- Carries a computer, a radio receiver and a circuit board inside a field robot's body, so that all three are wired on the bench and dropped in together.
- Datum: the line between the two front mounts, at the robot's centre line. x runs rearward, y left.
- Rubber mounts, M4: x 0 and 100, y ±168.
- Computer, M4: x 20 and 100, y -65.
- Receiver, M4: x 40 and 80, y -138.
- Board, on pressed-in M3 standoffs for 4.2 mm holes: x 16 and 104 at y 6 and 124; x 32 and 88 at y 65.
- Room: a hoop ends at x -22, a display begins at x 163, and the body's skin is at y ±198. Below, the motor controllers' plugs end 8 mm under the plate.
- Load: about 0.4 kg, with the shocks of a field.
- One a robot, 25 a year.

The load is small, so a flat plate is enough. The rubber hardly gives under so little weight, so in a shock it is mostly the plate that bends. With its own weight it carries 7 N over the 336 mm between the mounts, and sags 5 x 7 x 336³ / (384 x 70 000 x 107) = 0.46 mm. A shock of ten times that makes it 4.6 mm, where the screw heads underneath leave 5.8 mm to the controllers, and 70 x 336 / 8 / 107 = 27 N/mm², where 5052-H32 bears 160. Folded edges would stiffen it, but they would also stand in the way of plugs and cables.

I use 2 mm 5052. It is thick enough for the pressed-in standoffs, and the plate weighs 160 x 360 x 2 mm x 2.7 g/cm³ = 310 g. The laser cuts outline and holes in one go, so nothing is drilled and no tool is paid for.

The plate reaches 12 mm beyond the mounts at each side. Lengthwise it runs from x -20 to 140, which leaves 2 mm to the hoop and 23 mm for the display's plug. Its corners have a radius of 6 mm, kind to cables and hands.

Mounts and units get 4.5 mm holes for their M4 screws. The units are screwed on from below, before the tray goes in.

CAD program (CadQuery, mm):

```python
"""Logic tray. The origin is the robot's centre, 200 mm ahead of the brief's datum; x runs forward here, y left, and z up from the plate's underside."""

import cadquery as cq

CLEAR = {3: 3.4, 4: 4.5, 5: 5.5, 6: 6.6, 10: 11}  # clearance holes
SHEET = 2
RAIL_Y = 168
TRAY_X = 260
TRAY = (160, 360)
MOUNT_X = (200, 300)
COMPUTER = (-260, -65, 80)
RECEIVER = (-260, -138, 40)
BOARD_Y = 65
BOARD_HOLES = [(44, 59), (44, -59), (-44, 59), (-44, -59), (28, 0), (-28, 0)]
STANDOFF = (4.2, 10)


def unit_holes(*units):
    return [(x + end * pitch / 2, y) for x, y, pitch in units for end in (1, -1)]


LOGIC_SCREW_AT = unit_holes(COMPUTER, RECEIVER)
STANDOFF_AT = [(x - TRAY_X, y + BOARD_Y) for x, y in BOARD_HOLES]
MOUNT_AT = [(-x, side * RAIL_Y) for x in MOUNT_X for side in (1, -1)]

plate = (
    cq.Workplane("XY")
    .center(-TRAY_X, 0)
    .rect(*TRAY)
    .extrude(SHEET)
    .edges("|Z")
    .fillet(6)
    .faces(">Z")
    .workplane(origin=(0, 0, 0))
    .pushPoints(MOUNT_AT + LOGIC_SCREW_AT)
    .hole(CLEAR[4])
    .faces(">Z")
    .workplane(origin=(0, 0, 0))
    .pushPoints(STANDOFF_AT)
    .hole(STANDOFF[0])
)

result = plate
```
